- A 5 mm cable leaves the top of a handheld robot and is bent every time the user turns the hand. This piece keeps it from kinking at the exit and closes the hole.
- Datum: the cable's axis, and the housing's top face as height 0.
- Housing hole: 9.2 mm across at the top.
- Below it, a 9 mm ferrule on the cable ends at height -1.8 and takes all pull and twist.
- The recess of a stop button comes within 6.2 mm of the cable's axis.
- The piece must lift out upward together with cable and ferrule.
- Wiped with disinfectant; 1,000 a year.

Only bending reaches this piece, so it can be soft: silicone, pressed in a split mould round a pin that forms the 5 mm bore.

Stiffness has to fade along the cable. The wall is 3.5 mm at the foot, 1.8 mm at height 3, 0.9 mm at 6.2 and 0.5 mm at the tip, 11 mm up. The bend is spread over that length instead of falling at the housing's edge.

The foot is 12 mm across. It covers the hole and stays 0.2 mm short of the button's recess. Below it, a 9.4 mm neck plugs the 9.2 mm hole with a light squeeze and reaches down 1.8 mm to the ferrule, to which it is bonded. A 0.3 mm chamfer leads the neck in. Nothing is undercut behind the housing, so the piece pulls out with the cable.

The part in CadQuery (millimetres):

```python
"""Strain relief."""

import cadquery as cq

LEAD_IN = 0.3
COLLAR_TOP = 155
RELIEF_R = 6
RELIEF_HOLE = 9.2
CABLE_D = 5
FERRULE_Z = (149.6, 153.2)

grip, neck, drop = CABLE_D / 2, RELIEF_HOLE / 2 + 0.1, FERRULE_Z[1] - COLLAR_TOP

result = (
    cq.Workplane("XZ")
    .moveTo(RELIEF_R, 0.3)
    .lineTo(RELIEF_R, 0)
    .lineTo(neck, 0)
    .lineTo(neck, drop + LEAD_IN)
    .lineTo(neck - LEAD_IN, drop)
    .lineTo(grip, drop)
    .lineTo(grip, 11)
    .lineTo(grip + 0.5, 11)
    .spline([(3.4, 6.2), (4.3, 3), (RELIEF_R, 0.3)], includeCurrent=True)
    .close()
    .revolve(360, (0, 0), (0, 1))
)
```
